- Side wall of a cabinet's lift-off cover, left and right. Two per unit, 800 a year.
- Datum, in mm: middle of the wall's lower edge, on its inner face.
- Below, a base pan's flange, 15 high, lies against the inner face. It has M4 threads 8.5 up, at 0 and ±203 along the wall.
- Above, the wall meets a top sheet, 1.5 thick and 531 deep, with its underside 436.5 up. The top has a rim 25 wide at front and back, with a return 12 deep; both must run on down the wall, mitred at 45°.
- The cabinet's end panels have their outer faces at ±252.5.
- On one side, a lying vessel comes within 3.8 of the inner face, between 279 and 433 up.
- Warm air from electrical units and hot tubes must leave by natural draught.
- Only screw heads may stand out at the side. Room 5 to 40 °C.

This wall is a sheet with a folded frame at front and back, and it must also let air through. It is 1.5 mm DC01, punched and then bent. Punching suits it because the same machine cuts the holes and forms the louvres, which a laser can't do.

- **Rims:** each is 25 wide, and its 12 return ends 1 before the end panel. That stiffens the free edge and covers the gap between rim and panel.
- **Louvres:** twelve, each 64 long, in a low and a high group, so that air can enter below and leave above. Each opens about 2 x 59 mm, which makes 14 cm² a wall. Their hoods rise 3.5 inward, so the outside stays flush. The highest ends 260 up, 19 below the vessel, where there would be almost no room for a hood. But each time the cover is lifted off, the hoods must pass the vessel. At its widest they would clear it by only 0.3, while the cover has 0.4 of play sideways on the end panels, so they could scrape or catch. The vessel is that wide only from 60 to 77 on one side of the middle and from 150 to 167 on the other. So the louvres are centred 117 from the middle and reach from 85 to 149, between those parts, which sets their length. That leaves 2 to the vessel.
- **Screw holes:** three of 5 for M4.

Holes and louvres are symmetrical about the middle, so one part serves left and right.

The part in CadQuery (millimetres):

```python
"""Cover side. As fitted, its x points up and its z inward."""

import cadquery as cq

SIDES = (-1, 1)
DEPTH = 531
HEIGHT = 512
DECK = 74
COVER_T, RIM, RIM_RETURN = 1.5, 25, 12
LOUVRE_L, LOUVRE_W, LOUVRE_H, LOUVRE_Y = 64, 12, 3.5, 117  # the hoods miss the vessel's widest parts as the cover is lifted
LOUVRE_ZS = [first + 30 * k for first in (120, 268) for k in range(3)]
COVER_SCREW_YS, COVER_SCREW_Z, COVER_HOLE = (-203, 0, 203), 82.5, 5


def louvre_hood():
    """The room under a louvre's hood: cut along +x, rising toward +z."""
    l, w, h = LOUVRE_L / 2, LOUVRE_W / 2, LOUVRE_H
    wedge = cq.Workplane("XZ").polyline([(-w, 0), (w, 0), (w, h)]).close().extrude(l, both=True)
    ends = (
        cq.Workplane("YZ")
        .polyline([(-l, 0), (l, 0), (l - h, h), (h - l, h)])
        .close()
        .extrude(w, both=True)
    )
    return wedge.intersect(ends)


def cover_sheet(length):
    """A sheet along x with its outer face on z = 0, and a rim with its return toward +z at each edge."""
    t = COVER_T
    section = cq.Workplane("YZ", origin=(0, 0, RIM / 2))
    outside = section.rect(DEPTH, RIM).extrude(length).edges("|X").fillet(2 * t)
    inside = section.rect(DEPTH - 2 * t, RIM - 2 * t).extrude(length).edges("|X").fillet(t)
    opening = cq.Workplane("XY", origin=(0, 0, RIM / 2)).box(
        length, DEPTH - 2 * RIM_RETURN, RIM, centered=(False, True, False)
    )
    return outside.cut(inside).cut(opening)


def plain_side():
    t, bend, high = COVER_T, 2 * COVER_T, HEIGHT - DECK
    floor = cq.Workplane("XY").box(high - t, DEPTH - 2 * bend, t, centered=(False, True, False))
    corners = [(0, bend), (bend, bend), (RIM - bend, RIM - bend), (RIM, RIM - bend), (RIM, RIM), (0, RIM)]
    mitre = (
        cq.Workplane("XZ")
        .polyline([(high - x, z) for x, z in corners])
        .close()
        .extrude(DEPTH, both=True)
    )
    return cover_sheet(high - bend).union(floor).cut(mitre)


t, side, hood = COVER_T, plain_side(), louvre_hood()
for s in SIDES:
    for z in LOUVRE_ZS:
        place = hood.translate((z - DECK, s * LOUVRE_Y, 0))
        side = side.union(place.translate((0, 0, t))).cut(place)

screw_holes = (
    cq.Workplane("XY")
    .pushPoints([(COVER_SCREW_Z - DECK, y) for y in COVER_SCREW_YS])
    .circle(COVER_HOLE / 2)
    .extrude(t)
)

result = side.cut(screw_holes)
```
